The auger of our feed mixer needs a piece that passes torque from the gearbox into its hollow column. The gearbox's output flange faces up. It has a 140 mm pilot, 12 mm high, and ten M16 threads on a 190 mm circle, 28 mm deep.

The column is two lengths of pipe, 355.6 mm outside and 339.6 mm inside, one above your piece and one below. They can only be welded from outside, and the weld should not stand proud, because a flight has to slide over it. M16 × 45 bolts go in from above. Peak torque is 7,000 N m, when the clutch slips. We build 40 a year.

A flat ring between the two pipes does the job: S355, 20 mm thick, laser-cut and drilled, then painted with the auger.

The outside is 350 mm. Each pipe end then rests on 5.2 mm of the ring, and a groove 2.8 mm deep is left all round for the weld, below the pipe's surface.

The 140.6 mm bore centres on the pilot. Ten 17.5 mm holes sit on the 190 mm circle. With 20 mm of ring, a 45 mm bolt has 25 mm in the thread and doesn't touch bottom.

At 7,000 N m the bolts share 7,000 / 0.095 = 74 kN, or 7.4 kN each. Even with no friction in the joint, and all ten bearing, that is 47 MPa of shear on a 157 mm² thread.

The model, in build123d:

```python
"""Drive ring."""

from math import cos, radians, sin
from build123d import *

DRIVE_RING_D = 350
DRIVE_RING_T = 20
DRIVE_PCD = 190
DRIVE_PILOT = 140
DRIVE_BOLTS = 10
ON_BASE = (Align.CENTER, Align.CENTER, Align.MIN)
CLEAR = {3: 3.4, 4: 4.5, 5: 5.5, 6: 6.6, 8: 9, 10: 11, 12: 13.5, 16: 17.5, 20: 21}


def ring_of(count, circle, start=0):
    return [(circle / 2 * cos(radians(start + 360 * k / count)), circle / 2 * sin(radians(start + 360 * k / count))) for k in range(count)]


def holes(d, places, depth=30):
    """Holes that reach depth to both sides of each place."""
    with Locations(*places):
        Cylinder(d / 2, 2 * depth, mode=Mode.SUBTRACT)


def rod(d, place, length, mode=Mode.ADD):
    with Locations(place):
        Cylinder(d / 2, length, align=ON_BASE, mode=mode)


with BuildPart() as part:
    rod(DRIVE_RING_D, (0, 0), DRIVE_RING_T)
    holes(DRIVE_PILOT + 0.6, [(0, 0)])
    holes(CLEAR[16], ring_of(DRIVE_BOLTS, DRIVE_PCD))

result = part.part
```
